Task: the cutting share of a spring tine that hoes beside a crop row, about 30 mm deep, at up to 5.4 km/h.

Datum: front end of the tine's toe, on its centre line, x forward. The toe is a level bar, 30 mm wide and 15 thick, and the share fits under it. Two M8 countersunk bolts hold it, at x = -20 and x = -46, with their nuts on top of the toe.

The neighbouring tool's strip ends 48 mm to one side of the centre line. No weeds may be left between the two, and the share is used on either side of the machine.

Soil pulls back with 800 N; a safety bolt lets go at 2,100 N. Soil is abrasive and stony, and growers will replace this part themselves. 60 a year.

Abrasion decides the material: 450 HB wear plate, 6 mm thick, laser-cut, with both edges ground. It comes hard from the mill, so there is no heat treatment to distort it.

The shape is a flat duckfoot, 130 mm wide. Half of that, 65 mm, overlaps the neighbour's strip by 17 mm, and the symmetrical outline works on either side. The edges run back at about 24 degrees to the direction of travel, so roots slide along and are cut rather than caught. The tip stands 50 mm ahead of the toe and cuts before the bar arrives.

The edges are ground from above at 25 degrees, down to a 0.5 mm land at the underside, which keeps the cut low and the edge from chipping at once.

The two bolt holes are countersunk from below. The heads go 5 mm deep into the 6 mm plate, so the underside slides smoothly over the soil.

The model, in build123d:

```python
"""Sweep. A duckfoot, about the end of the tine's toe. It lies level under the toe, with its bolts sunk in its underside.
That underside is z = 0, 13.5 below the toe's centre line."""

import math
from build123d import *

TOE_HOLE = 8.5
SWEEP, SWEEP_TIP, SWEEP_BOLTS, SWEEP_SINK = (140, 130, 6), 50, (20, 46), 17.92  # tip and bolts: from the toe's end; ISO 10642 M8
BEVEL = 25
LAND = 0.5
UP = (0, 0, 1)
DOWN = (0, 0, -1)
OUT = (1, 0, 0)
AHEAD = (0, 1, 0)


def spot(x, y, z, way=UP, x_way=None):
    """A place whose z axis points along way."""
    return Plane((x, y, z), x_way or (OUT if abs(way[0]) < 0.5 else AHEAD), way).location


def outline(points, plane=Plane.XY, radius=0):
    with BuildSketch(plane) as sketch:
        with BuildLine():
            Polyline(*points, close=True)
        make_face()
        if radius:
            fillet(sketch.vertices(), radius)
    return sketch.sketch


def bevel(a, b, t):
    """Grinds the cutting edge from a to b; the blade, t thick, lies to its left."""
    way, wide = (Vector(*b) - Vector(*a)).normalized(), t / math.tan(math.radians(BEVEL))
    section = outline([(0, LAND), (wide, LAND + t), (-1, LAND + t), (-1, LAND)], Plane(Vector(*a) - way * 30, way.rotate(Axis.Z, 90), way))
    extrude(section, math.dist(a, b) + 60, dir=way, mode=Mode.SUBTRACT)


SWEEP_EDGES = [((SWEEP_TIP - SWEEP[0], -SWEEP[1] / 2), (SWEEP_TIP, -2)), ((SWEEP_TIP, 2), (SWEEP_TIP - SWEEP[0], SWEEP[1] / 2))]

heel = SWEEP_TIP - SWEEP[0]
with BuildPart() as part:
    extrude(outline([*SWEEP_EDGES[0], *SWEEP_EDGES[1], (heel - 8, SWEEP[1] / 2 - 16), (heel + 22, 18), (heel + 22, -18),
                     (heel - 8, 16 - SWEEP[1] / 2)]), SWEEP[2])
    for edge in SWEEP_EDGES:
        bevel(*edge, SWEEP[2])
    with Locations(*[spot(-a, 0, 0, DOWN) for a in SWEEP_BOLTS]):
        CounterSinkHole(TOE_HOLE / 2, SWEEP_SINK / 2, counter_sink_angle=90)

result = part.part
```
